Each driven wheel of a 105 g toy robot needs a tyre that grips smooth floors and turns easily on the spot. Datum: axle line and the wheel's middle plane, in mm.
- Axle height above the floor: 13.
- Hub: a groove 15.4 across and 4.8 wide, centred, between flanges 17.8 across.
- Two keys stand in the groove, opposite each other, 1.6 wide, 0.8 high and as long as the groove.
- Wheel arch: 14.3 radius; its inner wall is 4.75 from the middle plane.
- Load: 0.4 N of weight, and up to 8.5 mN m when the motor works against a held wheel.
- It goes on by hand and must not be pulled off easily.
- 400,000 a year, for indoor use.

Grip asks for rubber, and fitting by hand asks for stretch. TPE gives both and runs in an ordinary injection mould, which matters at 400,000 a year.

The axle height fixes the diameter at 26 mm. The tread is a half circle of 3.5 mm radius across the 7 mm width, so it touches the floor on a narrow line and scrubs little when the robot turns. The mould parts at that crown.

The bore is 15.1 mm on a 15.4 mm seat, a stretch of 2 %. Friction alone might slip under a held wheel, so two keyways take the hub's keys. Each carries 8.5 / (2 x 8.1) = 0.5 N on 0.8 x 4.8 mm, or 0.14 MPa, which is little for rubber.

Beside the seat the bore widens to cover the hub's flanges. The tyre sits sunk between them and can't walk off sideways.

CAD program (FreeCAD, mm):

```python
"""Tyre."""

import FreeCAD as App
import Part
from FreeCAD import Vector

WHEEL_D = 26
TYRE_W = 7
HUB_D = 17.8
SEAT_D, SEAT_W, TYRE_STRETCH, KEY_W, KEY_H = 15.4, 4.8, 0.3, 1.6, 0.8

crown_r, half, seat_r, rebate_r = WHEEL_D / 2 - TYRE_W / 2, TYRE_W / 2, (SEAT_D - TYRE_STRETCH) / 2, HUB_D / 2 + 0.03
tread = Part.Arc(Vector(crown_r, 0, half), Vector(WHEEL_D / 2, 0, 0), Vector(crown_r, 0, -half)).toShape()
inside = Part.makePolygon([
    Vector(crown_r, 0, -half),
    Vector(rebate_r, 0, -half + 0.1),
    Vector(rebate_r, 0, -SEAT_W / 2),
    Vector(seat_r, 0, -SEAT_W / 2),
    Vector(seat_r, 0, SEAT_W / 2),
    Vector(rebate_r, 0, SEAT_W / 2),
    Vector(rebate_r, 0, half - 0.1),
    Vector(crown_r, 0, half),
])
profile = Part.Face(Part.Wire([tread] + inside.Edges))
tyre = profile.revolve(Vector(0, 0, 0), Vector(0, 0, 1), 360)

# keyways
key_l = SEAT_D + 2 * KEY_H
tyre = tyre.cut(Part.makeBox(key_l, KEY_W, SEAT_W, Vector(-key_l / 2, -KEY_W / 2, -SEAT_W / 2)))

result = tyre
Part.show(result)
```
